- Brace between the foot of an arm's pedestal and the spherical nose of a pressure hull. Other struts carry the arm; this one steadies the foot.
- At the foot it enters a flange's socket, 22.1 mm in diameter and 3 mm deep.
- The nose's centre lies 147 mm along the socket's axis from its seat, and 185 mm to one side. Its outside radius is 87 mm and its wall must not be pierced.
- One goes to port and one to starboard, as mirror images; 240 a year.
- It works at 100 m, with 10 bar of sea water outside.

Since the nose is a sphere, a tube aimed at its centre can be cut square and still touch all round. That settles the shape: straight out of the socket for 80 mm to the corner, one bend of 70°, then 110 mm to the nose. No end needs notching.

I use stainless steel 316 tube, 22 mm outside to fit the socket, with a 1.2 mm wall, bent to a 33 mm centreline radius, one and a half diameters. With a single bend the pipe lies in one plane, so the same piece turned over serves the other side.

A 3 mm hole through both walls, 24 mm from the nose end, vents the pipe while it is welded. Afterwards it lets the sea in, so the thin wall never carries the 10 bar outside and the hull stays closed.

The model, in OpenSCAD:

```openscad
// Bow pipe. It lies in the XY plane, with the origin at the corner where its two centrelines meet. The socket's axis is X, its seat is at x = -80, and the nose lies towards +Y.

$fn = 180;
eps = 0.01;

HULL_D = 174;
HULL_Y = 163;
HULL_Z = 346;
BOW_X = 88;
TUBE_WALL = 1.2;
YAW_X = -76;
PIPE_D = 22;
PIPE_Z = 215;
PIPE_SWEEP = 11;
PIPE_FLANGE_AT = 41;
PIPE_CORNER_AT = 124;
PIPE_RADIUS = 33;
VENT_D = 3;

function polar(r, a, z = 0) = [r * cos(a), r * sin(a), z];

BOW_CENTRE = [BOW_X, -HULL_Y, HULL_Z];
YAW_AXIS = [YAW_X, 0, 0];
PIPE_WAY = polar(1, PIPE_SWEEP - 90);
PIPE_CORNER = YAW_AXIS + [0, 0, PIPE_Z] + PIPE_WAY * PIPE_CORNER_AT;

// Where a square-cut tube from start, aimed at the bow dome's centre, sits on the dome.
function onto_bow(start, d) =
    BOW_CENTRE + (start - BOW_CENTRE) / norm(start - BOW_CENTRE)
        * sqrt(pow(HULL_D / 2, 2) - pow(d / 2 - TUBE_WALL, 2));

PIPE_START = PIPE_CORNER + PIPE_WAY * (PIPE_FLANGE_AT + 3 - PIPE_CORNER_AT);
PIPE_END = onto_bow(PIPE_CORNER, PIPE_D);
SOCKET_LEG = norm(PIPE_CORNER - PIPE_START);
NOSE_LEG = norm(PIPE_END - PIPE_CORNER);
PIPE_BEND = acos(PIPE_WAY * (PIPE_END - PIPE_CORNER) / NOSE_LEG);

// A solid bent rod along the pipe's centreline, longer by extra at both ends.
module bent(d, extra = 0) {
    tangent = PIPE_RADIUS * tan(PIPE_BEND / 2);

    translate([-SOCKET_LEG - extra, 0, 0])
        rotate([0, 90, 0])
            cylinder(d = d, h = SOCKET_LEG + extra - tangent + eps);

    translate([-tangent, PIPE_RADIUS, 0])
        rotate(-90)
            rotate_extrude(angle = PIPE_BEND)
                translate([PIPE_RADIUS, 0])
                    circle(d = d);

    rotate(PIPE_BEND)
        translate([tangent - eps, 0, 0])
            rotate([0, 90, 0])
                cylinder(d = d, h = NOSE_LEG + extra - tangent + eps);
}

difference() {
    bent(PIPE_D);
    bent(PIPE_D - 2 * TUBE_WALL, extra = 1);

    // the pipe floods: it braces the pedestal's foot, and opens into neither that nor the hull
    translate(polar(NOSE_LEG - 24, PIPE_BEND, -PIPE_D / 2 - 1))
        cylinder(d = VENT_D, h = PIPE_D + 2);
}
```
